Each leg of a delivery drone is a carbon tube, 16 mm outside and 13 mm inside, that leans 34.6° from upright and ends bluntly. It needs an end piece that grips hard ground, softens the touchdown and stays on the tube. A 3 g landing puts 85 N upward on it. The tube can be cut so that its end stands anywhere from 10 to 20 mm above the ground. It lives outdoors in sun, dust and wet grass, and 240 a year are wanted.

Grip and cushioning call for rubber, and sun and wet for EPDM. I mould it, as a thick, hollow rubber shape can't sensibly be cut.

The bottom is a ball of 14.5 mm radius, which meets the ground the same way whatever the leg's lean. The tube's end stands practically at the ball's centre, with about 14.6 mm of rubber under it. Along the leg the landing load is 85 × cos 34.6° = 70 N; on the tube's 68 mm² rim that is 1 MPa.

A sleeve runs 22 mm up the tube for the bond and tapers to a 2 mm wall, 1.3 mm in the flutes. The mould parts at the ball's equator, and from there everything narrows upward. The six shallow flutes lean inward by 14° too, so the upper half still draws off.

The part in build123d (millimetres):

```python
"""Foot. About the centre of its ball, z up the leg."""

import math
from build123d import *

DECK_TOP = 306
LEG_TOP, FOOT_AT = (60.5, 108, DECK_TOP), (148, 289, 14.5)
LEG_D = 16
LEG_IN = 22
FOOT_R = 14.5
FOOT_L = 22
FOOT_FLUTES, FLUTE_R, FLUTE_LEAN = 6, 6, 14
LEG_REACH = math.dist(LEG_TOP, FOOT_AT)
LEG_L = round(LEG_REACH + LEG_IN)

seat = LEG_REACH + LEG_IN - LEG_L
with BuildPart() as foot:
    with BuildSketch(Plane.XZ):
        with BuildLine():
            RadiusArc((0, -FOOT_R), (FOOT_R, 0), -FOOT_R)
            TangentArc((FOOT_R, 0), (LEG_D / 2 + 2, FOOT_L), tangent=(0, 1))
            Polyline((LEG_D / 2 + 2, FOOT_L), (LEG_D / 2, FOOT_L), (LEG_D / 2, seat), (0, seat), (0, -FOOT_R))
        make_face()
    revolve(axis=Axis.Z)
    with PolarLocations(FOOT_R + 0.3, FOOT_FLUTES):
        with Locations(Rot(0, -FLUTE_LEAN, 0) * Pos(FLUTE_R, 0)):
            Cylinder(FLUTE_R, 3 * FOOT_L, mode=Mode.SUBTRACT)

result = foot.part
```
